- Job: shut the hatch in a robot's round base through which a bent stop pin is taken out.
- The hatch is a slot 64 mm wide at its floor and 69 mm at the top. From the datum, the middle of the screw pattern, its floor lies 67 mm down; at the top it is open.
- The seat is upright and flat, at least 101 mm wide, from 72 mm below the datum to 72 mm above it. It has four M4 threads at 43 mm to each side and 56 mm up and down.
- The robot's turning column passes 76 mm above the datum and overhangs the seat.
- Oil that gathers on the slot's floor must run out.
- A boot may strike it with 500 N.
- 150 a year.

This is a plain lid with one extra duty, to let oil out. It is laser-cut from 3.04 mm 5052 sheet, tumbled and powder coated.

The plate is 100 x 142 mm. Its top edge is 71 mm above the datum, so the turning column clears it by 5 mm. Its lower edge reaches 4 mm below the slot's floor and closes the slot there.

A 6 mm drain hole sits 64 mm below the datum. Its lowest point is then exactly level with the floor, at 67 mm, so no puddle stays behind the plate.

A 500 N kick is worst at the open top edge, where the span is 69 mm and the plate goes on to one side only. Spread over 30 mm of a boot's toe, it gives 500 / 4 x (69 - 15) = 6,750 N mm. Over a strip 32 mm wide that is about 137 MPa. The alloy, in temper H32, yields at about 190 MPa, so it takes this without a dent that stays. The four screw holes are 4.5 mm.

The part in build123d (millimetres):

```python
"""Stop pin cover.

The origin is the datum, on the side that lies on the seat. +y points down on the robot, so the drain hole is at +y.
STOP_COVER_Z and TROUGH_FLOOR are the heights of the datum and of the slot's floor over the base's underside.
"""

from build123d import *

SHEET = 3.04
CLEAR = {3: 3.4, 4: 4.5, 5: 5.5, 6: 6.6, 8: 9, 10: 11, 12: 13.5, 16: 18}
CENTRE = [(0, 0)]


def corners(x, y):
    return [(x, y), (-x, y), (-x, -y), (x, -y)]


DRAIN = 6
TROUGH_FLOOR = 33
STOP_COVER, STOP_COVER_Z, STOP_COVER_SCREWS = (100, 142), 100, corners(43, 56)


def spun(points):
    """A solid of revolution about z from (r, z) points."""
    return Solid.revolve(Face(Wire.make_polygon([(r, 0, z) for r, z in points])), 360, Axis.Z)


def rod(d, z0, z1, d1=None):
    return spun([(0, z0), (d / 2, z0), ((d1 or d) / 2, z1), (0, z1)])


def put(plane, solid, spots=CENTRE, mode=Mode.ADD):
    add([solid.moved(plane.location * Pos(x, y)) for x, y in spots], mode=mode)


def take(plane, solid, spots=CENTRE):
    put(plane, solid, spots, Mode.SUBTRACT)


def rounded(points):
    """A polygon from (x, y) or (x, y, corner radius) points."""
    outline = Face(Wire.make_polygon([p[:2] for p in points]))
    for x, y, r in (p for p in points if len(p) == 3):
        outline = outline.fillet_2d(r, [outline.vertices().sort_by_distance((x, y, 0))[0]])
    return outline if outline.normal_at().Z > 0 else -outline


def oblong(w, h, r):
    return rounded([(x, y, r) for x, y in corners(w / 2, h / 2)])


def prism(outline, high, taper=0):
    """An outline raised along z; with a taper, it narrows by that angle."""
    return Solid.extrude_taper(outline, (0, 0, high), taper) if taper else Solid.extrude(outline, (0, 0, high))


def flat_piece(outline, thick):
    put(Plane.XY, prism(outline, thick))


def cut_holes(spots, d):
    take(Plane.XY, rod(d, -1, 10), spots)


with BuildPart() as cover:
    flat_piece(oblong(*STOP_COVER, 6), SHEET)
    cut_holes(STOP_COVER_SCREWS, CLEAR[4])
    cut_holes([(0, STOP_COVER_Z - TROUGH_FLOOR - DRAIN / 2)], DRAIN)

result = cover.part
```
